A servo motor's shaft carries everything that turns. Stations run rearward from the mounting face, in mm:
- -80 to 0: customer's end, 38 k6, M12 centre thread
- 6 to 12: sealing ring, bore 39.93
- 14 to 25: lock nut M50 x 1.5
- 25 to 52: bearing 6310, bore 50
- 52 to 109: shim and brake hub, bore 50, keyed 14 x 9 x 40 for 80 N m, clamped by the nut
- 144 to 330: rotor core and end discs, bore 45, pressed on from the rear
- 378 to 397: bearing 6306, bore 30, with a 1.5 mm circlip behind
- 404: encoder, 1:10 taper of 9.25, drawn in by an M5 screw

The customer's end takes 3,600 N radially at -40, 720 N axially and 140 N m, at up to 5,600 rpm. The encoder's seat must run true within 0.02. 1,500 a year.

Diameters fall away from one 56 mm collar in both directions, so every part slides on from its own end. The collar, from 109 to 144 mm, stops the brake hub on one side and the rotor core on the other.

I turn the shaft from C45 bar, mill the keyway and grind the seats between centres. The encoder's taper is ground true to them.

The worst section is the step from 40 mm at station 12. The radial load bends it with 3,600 x 52 N mm, or 30 MPa; torque adds 11 MPa in shear, together 36 MPa. A notch factor of three still leaves a wide margin to about 250 MPa.

The core's seat is 45.06 mm, for a press fit. A relief behind the M50 thread lets the nut run up to the bearing. The keyway is 5.5 mm deep and lies wholly under the brake hub.

CAD program (build123d, mm):

```python
"""Shaft."""

import math
from build123d import *

LEAD_IN = 0.5
PITCH = {3: 0.5, 4: 0.7, 5: 0.8, 6: 1, 8: 1.25, 12: 1.75, 50: 1.5}
CORE = {3: 2.5, 4: 3.3, 5: 4.2, 6: 5, 8: 6.8, 12: 10.2}  # tap drills
DRAFT = 2
STACK_X = 152
STACK_L = 170
STACK_END = STACK_X + STACK_L
CORE_BORE = 45
CORE_PRESS = 0.06
DISC_L = 8
END_D, END_L, END_THREAD, CENTRE_D = 38, 80, 28, 16.5
FRONT_BEARING, FRONT_BEARING_X = (50, 110, 27), 25
REAR_BEARING, REAR_BEARING_X = (30, 72, 19), 378  # 6306
FRONT_SEAT, REAR_SEAT = FRONT_BEARING[0] + 0.008, REAR_BEARING[0] + 0.007  # in the middle of k5, for bearings with C3 clearance
REAR_CLIP = (28.6, 1.6, 1.5)  # DIN 471: groove diameter, groove width, ring thickness
NUT_THREAD = 50
RELIEF_D, RELIEF_X, RELIEF_W = 47.7, 23, 3  # behind the nut's thread
COLLAR_D, NECK_D, SHAFT_END_X = 56, 38, 404
KEY_W, KEY_H, KEY_L, KEY_DEPTH, KEY_X = 14, 9, 40, 5.5, 80  # DIN 6885
TAPER_D, TAPER_L, TAPER_DEPTH, TAPER_THREAD = 9.25, 11, 13, 24  # encoder seat, 1:10, which runs out in a short plain bore
TAPER_END_D = TAPER_D - TAPER_L / 10
FLINGER_X = 6
FLINGER_L = 6
FLINGER_SEAT = 40
THREAD_X = FLINGER_X + FLINGER_L
BRAKE_X = FRONT_BEARING_X + FRONT_BEARING[2]
BRAKE_L = 41
BRAKE_GAP = 0.35
ARMATURE_X, ARMATURE_T, LEAF_T = BRAKE_X + BRAKE_L + BRAKE_GAP, 8, 0.65
BRAKE_FLANGE_T = 7
COLLAR_X = ARMATURE_X + ARMATURE_T + LEAF_T + BRAKE_FLANGE_T
CUT = Mode.SUBTRACT


def lean(height, angle=DRAFT):
    return height * math.tan(math.radians(angle))


def outline(points, plane=Plane.XY):
    """A closed outline; a third number rounds its corner."""
    with BuildSketch(plane) as sketch:
        with BuildLine():
            Polyline(*[p[:2] for p in points], close=True)
        make_face()
        for p in points:
            if len(p) > 2:
                fillet(sketch.vertices().sort_by_distance((*p[:2], 0))[0], p[2])
    return sketch.sketch


def half_section(points):
    """Radius and height, to be revolved about z."""
    return outline(points, Plane.XZ)


def ring(outer, inner, z0, z1):
    return half_section([(inner / 2, z0), (outer / 2, z0), (outer / 2, z1), (inner / 2, z1)])


def drilled(thread, depth):
    """Depth of the full drill diameter under a thread of that depth."""
    return depth + 2.5 * PITCH[thread]


def tapped_hole(thread, depth):
    """Down from z = 0: the thread at its major diameter, then the drilled hole."""
    r, bottom = CORE[thread] / 2, drilled(thread, depth)
    with BuildPart() as hole:
        revolve(half_section([(0, 0), (thread / 2, 0), (thread / 2, -depth), (r, -depth), (r, -bottom), (0, -bottom - lean(r, 20))]), Axis.Z)
    return hole.part


def shaft_profile():
    """The outside from the drive end back, as (radius, z), without the two grooves."""
    steps = [(END_D, -END_L), (FLINGER_SEAT, 0), (NUT_THREAD, THREAD_X), (COLLAR_D, COLLAR_X), (CORE_BORE + CORE_PRESS, STACK_X - DISC_L),
             (NECK_D, STACK_END + DISC_L + 2), (REAR_SEAT, REAR_BEARING_X), (0, SHAFT_END_X)]
    points = [(END_D / 2 - 1, -END_L), (END_D / 2, 1 - END_L)]
    for (d0, _), (d1, z) in zip(steps, steps[1:]):
        if d1 == NUT_THREAD:
            points += [(d0 / 2, z), (RELIEF_D / 2, z), (d1 / 2, z + (d1 - RELIEF_D) / 2), (d1 / 2, RELIEF_X + 1), (FRONT_SEAT / 2, RELIEF_X + 2)]
        elif d1 > d0:
            points += [(points[-1][0], z), (d1 / 2 - LEAD_IN, z), (d1 / 2, z + LEAD_IN)]
        else:
            points += [(d0 / 2, z - LEAD_IN), (d0 / 2 - LEAD_IN, z), (d1 / 2, z)]
    return points[:-1]


GROOVES = [(RELIEF_D, RELIEF_X, RELIEF_W), (REAR_CLIP[0], REAR_BEARING_X + REAR_BEARING[2], REAR_CLIP[1])]
CENTRE_L = (CENTRE_D - CORE[12]) / 2 / math.tan(math.radians(30))

end_thread, encoder_thread = tapped_hole(12, END_THREAD), tapped_hole(5, TAPER_THREAD)
with BuildPart() as shaft:
    revolve(half_section([(0, -END_L), *shaft_profile(), (0, SHAFT_END_X)]), Axis.Z)
    for d, z, width in GROOVES:
        revolve(ring(COLLAR_D, d, z, z + width), Axis.Z, mode=CUT)
    with Locations(Location((0, 0, -END_L), (180, 0, 0))):
        add(end_thread, mode=CUT)
    revolve(half_section([(0, -END_L), (CENTRE_D / 2, -END_L), (CORE[12] / 2, CENTRE_L - END_L), (0, CENTRE_L - END_L)]), Axis.Z, mode=CUT)
    with Locations((0, 0, SHAFT_END_X)):
        add(encoder_thread, mode=CUT)
    revolve(half_section([(0, SHAFT_END_X), (TAPER_D / 2, SHAFT_END_X), (TAPER_END_D / 2, SHAFT_END_X - TAPER_L),
                          (TAPER_END_D / 2, SHAFT_END_X - TAPER_DEPTH), (0, SHAFT_END_X - TAPER_DEPTH)]), Axis.Z, mode=CUT)
    with BuildSketch(Plane((0, FRONT_BEARING[0] / 2 - KEY_DEPTH, KEY_X), x_dir=(0, 0, 1), z_dir=(0, 1, 0))):
        SlotOverall(KEY_L, KEY_W)
    extrude(amount=KEY_H, mode=CUT)

result = shaft.part
```
